- Lever by which a servo's pushrod turns a flap or an aileron on a light aircraft. Four per aircraft: 200 a year.
- Datum: the hinge line, in the lever's plane; x aft, y up from the surface's middle.
- The pushrod's ball joint stands at x = 0, y = 16, as long as the servo's arm. It is held by an M2 × 8 screw, of which 2.6 mm project beyond the ball.
- The surface is printed nylon, solid for 7 mm along the span here. Its upper skin lies 4.3 to 5.1 mm above the middle at x = 6, and 2.4 to 3.2 at x = 20.
- Ahead of x = 0 the fixed wing's skin lies up to about 6 mm high and must not be touched.
- The surface turns up to 20° up and 30° down.
- Load: up to 40 N along the pushrod, either way, when the servo stalls at 0.55 N m: 34 N in neutral, and 40 N with a flap 30° down, where the rod's leverage shrinks to 13.9 mm.

The lever has to carry 40 N at a point above the hinge, yet can only be anchored behind it. A flat plate standing in a slot does this simply. It is laser-cut from 2 mm 6061-T6, tumbled, and bonded into the nylon.

The foot runs from 6 to 20 mm behind the hinge and reaches 0.5 below the surface's middle. Its 14 mm of length resist the rod's pull as a couple, which a short foot would leave to a small patch of glue.

From there the plate leans forward to the eye. Its front edge passes over the wing only well above the skin, so it stays clear when the surface turns up.

The eye has a radius of 3.2 mm round an M2 thread. That thread is drilled and tapped after cutting, and the plate's 2 mm use most of the screw that projects. No nut is needed behind it.

The part in build123d (millimetres):

```python
"""Wing horn."""

from build123d import *

ADD, CUT = Mode.ADD, Mode.SUBTRACT
WING_ARM = 16
HORN_T = 2
HORN_EYE = 3.2
HORN_FOOT = (6, 20, -0.5)


def rounds(places, d, z0, z1, mode=ADD):
    """A boss or a hole along the Z of each place."""
    with Locations(*[place * Pos(0, 0, (z0 + z1) / 2) for place in places]):
        Cylinder(d / 2, abs(z1 - z0), mode=mode)


arm = WING_ARM

front, back, floor = HORN_FOOT
with BuildPart() as horn:
    with BuildSketch():
        with BuildLine():
            eye = CenterArc((0, arm), HORN_EYE, 40, 180)
            Polyline(eye @ 1, (front, 6.8), (front, floor), (back, floor), (back, 4.5), eye @ 0)
        make_face()
    extrude(amount=HORN_T)
    rounds([Pos(0, arm)], 2, 0, HORN_T, CUT)

result = horn.part
```
